For the slow overload trip of a 6 A circuit breaker, this strip carries the load current, warms up and lifts a slide with its free end. At 7.7 A the end must curl by 2.25 mm, counted without load: 0.25 mm is idle, 0.9 mm goes into bending until the push reaches 1.6 N, and 1.1 mm draws the latch. So, at an ambient of 30 °C, the breaker holds 6.8 A for an hour and trips within the hour at 8.7 A. Its foot lies between a support above and a conductor below, which overlap it by 2.5 mm; measured forward from their front edge, a flexible braid joins its underside at 26.5 mm, and the slide's finger lies over it from 25.5 to 29 mm, level with the support's underside. It may add about 12 milliohms to the circuit, ambient runs from -25 to 45 °C, and 2,000,000 are needed a year.

The current itself can heat the strip, which saves a separate heater. At 6 A and 12 milliohms that costs 36 × 0.012 = 0.43 W.

The part is a plain blank of bonded bimetal, 31.5 × 3 × 0.8 mm. Of its length 2.5 mm is held at the foot, and the other 29 mm reach the end of the slide's finger. The layer that expands more lies underneath, so the tip curls upward.

I estimate 0.022 mm of lift per kelvin. The 2.25 mm then asks for 2.25 / 0.022 = 102 K of warming; this is to be tested. Ambient moves the tip too. Set for 7.7 A at 30 °C, the strip needs only 87 K at 45 °C and trips at about 7.7 × √(87 / 102) = 7.1 A; at -25 °C it needs 157 K and trips at about 9.6 A.

Thickness works both ways: a thinner strip curls more for the same heat, but gives way more under the slide's load. At 0.8 mm the 1.6 N load puts 1.6 × 29 / 0.32 = 145 MPa on the root, low enough for the strip to spring back.

Blanking from strip gives the whole shape in one stroke, with corners rounded to 0.4 mm.

The model, in CadQuery:

```python
"""Bimetal. y = 0 is the rear end of the foot and forward is -y; the front edge of the parts that hold it lies at y = -2.5."""

import cadquery as cq

BIMETAL_L = 31.5
BIMETAL_W = 3
BIMETAL_T = 0.8

result = (
    cq.Workplane("XY")
    .box(BIMETAL_W, BIMETAL_L, BIMETAL_T, centered=(True, True, False))
    .edges("|Z")
    .fillet(0.4)
    .translate((0, -BIMETAL_L / 2, 0))
)
```
